- A small free-rolling wheel at one end of a pool robot. The body rocks onto it under way, and its angle sets the curve that the robot runs.
- Datum: pin axis and the middle of the fork.
- Stainless pin, 4 mm; fork legs 22 mm apart; fork bridge 23 mm above the axis.
- The axis lies 21.5 mm above the floor with the body level. The tread must then clear the floor by 1.5 mm.
- Load: a few newtons under water; up to 60 N if someone sets the full robot down nose first.
- Turns wet, with sand about and no grease, at roughly 130 rpm.
- Needed: 120,000 a year.

With water as the only lubricant, acetal on a stainless pin needs neither bush nor bearing, and it hardly swells.

The axis height and the 1.5 mm gap give a tread of 40 mm, which leaves 3 mm under the bridge. I make the tread a narrow disc, 3.5 mm wide with 1.5 mm edge radii, so that it follows its own direction. Beside it is a 30 mm drum, hollow from one side to keep the walls at 2 to 3 mm.

The disc stands 6.75 mm to one side of the middle, right over the narrowest part of the bore, so weight on it goes straight into the pin. Side thrust at the tread, 20 mm out, is what tries to tip the wheel. The hub therefore fills the fork, 21.2 mm long with 0.4 mm play at each side. The bore widens from under the disc toward both ends, so only a few millimetres of it bear. Over 3 mm, 60 N gives 60 / (4 × 3) = 5 MPa, far below acetal's yield at some 60 MPa. The bore is 4.3 mm at its narrowest, loose enough for fine sand to wash through.

The model, in FreeCAD:

```python
"""Guide wheel. Z runs along the pin from the middle of the fork."""

import FreeCAD as App
import Part
from FreeCAD import Vector

GUIDE_D = 40
GUIDE_DRUM_D = 30
GUIDE_DISC = (-8.5, -5)
GUIDE_PIN_D = 4
FORK_GAP = 22

r, drum, hub, bore = GUIDE_D / 2, GUIDE_DRUM_D / 2, FORK_GAP / 2 - 0.4, GUIDE_PIN_D / 2 + 0.15
points = [
    (bore, sum(GUIDE_DISC) / 2),
    (bore + 0.05, -hub),
    (bore + 2, -hub),
    (bore + 2.1, GUIDE_DISC[0]),
    (r, GUIDE_DISC[0]),
    (r, GUIDE_DISC[1]),
    (drum, GUIDE_DISC[1]),
    (drum - 0.3, 9),
    (drum - 2.3, 9),
    (drum - 2.6, -5.5),
    (bore + 2.3, -5.5),
    (bore + 2, hub),
    (bore + 0.17, hub),
]
section = Part.Face(Part.makePolygon([Vector(x, 0, z) for x, z in points + points[:1]]))
wheel = section.revolve(Vector(0, 0, 0), Vector(0, 0, 1), 360)
rim = [e for e in wheel.Edges if isinstance(e.Curve, Part.Circle) and e.Curve.Radius > r - 1]
wheel = wheel.makeFillet(1.5, rim)

result = wheel
Part.show(result)
```
